- Latches a valve's lever in a toothed arc; squeezed by the fingers, it frees it.
- Datum: its pivot, a 4 mm pin. Plus is toward the grip, and up. Millimetres.
- Toothed arc: from −46.5 to −39.5, heights −14 to −8; notches 5.2 wide, open below and toward the pivot. A wall stands beyond −47.5.
- Lever: channel 10.6 wide, from −45 to 157, roof at 15.
- Spring: 9.5 outside, 7.3 inside, free length 32, 3 N/mm; its upper end sits at 70, height 17.5.
- Fingers: at most 40 N and 25 of travel, gloved.
- Load: 1.0 kN sideways on the latch.
- Weather and grit; 3,000 a year.

It is a rocker: fingers lift the tail, and the nose drops out of the arc. With a 147 mm tail, 7.5° of swing takes 19 mm at the tip. The nose stands 4 mm deep in the notch and, squeezed, passes 1.3 mm below the teeth.

The nose is 4.6 mm thick. Where it leaves its root it is 5.5 mm tall, and 1.0 kN bends it at about 250 MPa. That calls for 42CrMo4, hardened. Investment casting gives the whole outline; only the 4.2 mm pivot hole is drilled.

Round the pivot the shank is 10 mm thick, to bear on the channel's sides. Behind it the web thins to 6 mm, with a 10 mm wide pad under the fingers. A window with a peg holds the spring at 26.5 mm. That gives about 10 N at mid-pad, rising to 28 N, with no side load on the nose. A horn above the nose meets the channel's roof and sets the rest position.

CAD program (FreeCAD, mm):

```python
"""Trigger."""

import math

import FreeCAD as App
import Part
from FreeCAD import Vector

PIVOT_DROP = 10
CHANNEL_ROOF = 5
SQUEEZE, PIVOT_HOLE = 7.5, 4.2
TRIGGER_L, TRIGGER_T, TRIGGER_UNDER, TRIGGER_EDGE = 147, 10, 9, 2
SHANK_FROM, SHANK_TO, SHANK_TOP = -27, 52, 10
WEB_T, FINGER_FROM, FINGER_T = 6, 79, 6
NOSE_TIP, NOSE_ROOT, NOSE_HEEL = -45, -37.5, -32
NOSE_T, NOSE_TOP, NOSE_UNDER = 4.6, -10, -15.5  # it stands 4 deep in a notch; squeezed, it passes 1.3 under the teeth
HORN_L, HORN_UNDER = 10, -5
SPRING_X, WINDOW_W, WINDOW_FLOOR, PEG_D, PEG_H = 70, 15, -9, 5, 9
ROOF = PIVOT_DROP + CHANNEL_ROOF  # the channel's roof over the pivot


def tail(along, up):
    a = math.radians(SQUEEZE)
    return (along * math.cos(a) + up * math.sin(a), up * math.cos(a) - along * math.sin(a))


def plate(points, thickness):
    """A plate with its outline in XZ, centred on y = 0."""
    outline = [Vector(x, -thickness / 2, z) for x, z in points]
    face = Part.Face(Part.makePolygon(outline + outline[:1]))
    return face.extrude(Vector(0, thickness, 0))


def trigger_casting():
    """At rest. Squeezed, its tail lies level against the channel's roof."""
    # its horn rests on the channel's roof
    shank = plate([
        tail(SHANK_FROM, -TRIGGER_UNDER),
        tail(SHANK_TO, -TRIGGER_UNDER),
        tail(SHANK_TO, SHANK_TOP),
        (NOSE_ROOT + HORN_L, ROOF),
        (NOSE_ROOT, ROOF),
        (NOSE_ROOT, HORN_UNDER),
    ], TRIGGER_T)
    corners = [e for e in shank.Edges if e.BoundBox.YLength > TRIGGER_T / 2]
    shank = shank.makeFillet(TRIGGER_EDGE, corners)

    web = plate([
        tail(0, -TRIGGER_UNDER),
        tail(TRIGGER_L, -TRIGGER_UNDER),
        tail(TRIGGER_L, ROOF),
        tail(FINGER_FROM, ROOF),
        tail(0, 0),
    ], WEB_T)
    end_corner = max(web.Edges, key=lambda e: e.CenterOfMass.x)
    web = web.makeFillet(TRIGGER_EDGE, [end_corner])
    window = Part.makeBox(
        WINDOW_W, 2 * WEB_T, 2 * ROOF, Vector(SPRING_X - WINDOW_W / 2, -WEB_T, WINDOW_FLOOR)
    )
    web = web.cut(window)

    # the nose that enters the notches
    nose = plate([
        (NOSE_TIP, NOSE_TOP),
        (NOSE_TIP, NOSE_UNDER),
        (NOSE_HEEL, NOSE_UNDER),
        (NOSE_HEEL + HORN_L, 0),
        (NOSE_ROOT, 0),
        (NOSE_ROOT, NOSE_TOP),
    ], NOSE_T)

    # the pad for the fingers
    pad = Part.makeBox(
        TRIGGER_L - FINGER_FROM, TRIGGER_T, FINGER_T, Vector(FINGER_FROM, -TRIGGER_T / 2, -TRIGGER_UNDER)
    )
    long_edges = [e for e in pad.Edges if e.BoundBox.XLength > TRIGGER_T]
    pad = pad.makeFillet(TRIGGER_EDGE, long_edges)
    pad = pad.rotated(Vector(0, 0, 0), Vector(0, 1, 0), SQUEEZE)

    peg = Part.makeCylinder(PEG_D / 2, PEG_H, Vector(SPRING_X, 0, WINDOW_FLOOR))
    return shank.multiFuse([web, nose, pad, peg]).removeSplitter()


pivot_hole = Part.makeCylinder(PIVOT_HOLE / 2, 2 * TRIGGER_T, Vector(0, -TRIGGER_T, 0), Vector(0, 1, 0))
result = trigger_casting().cut(pivot_hole)
Part.show(result)
```
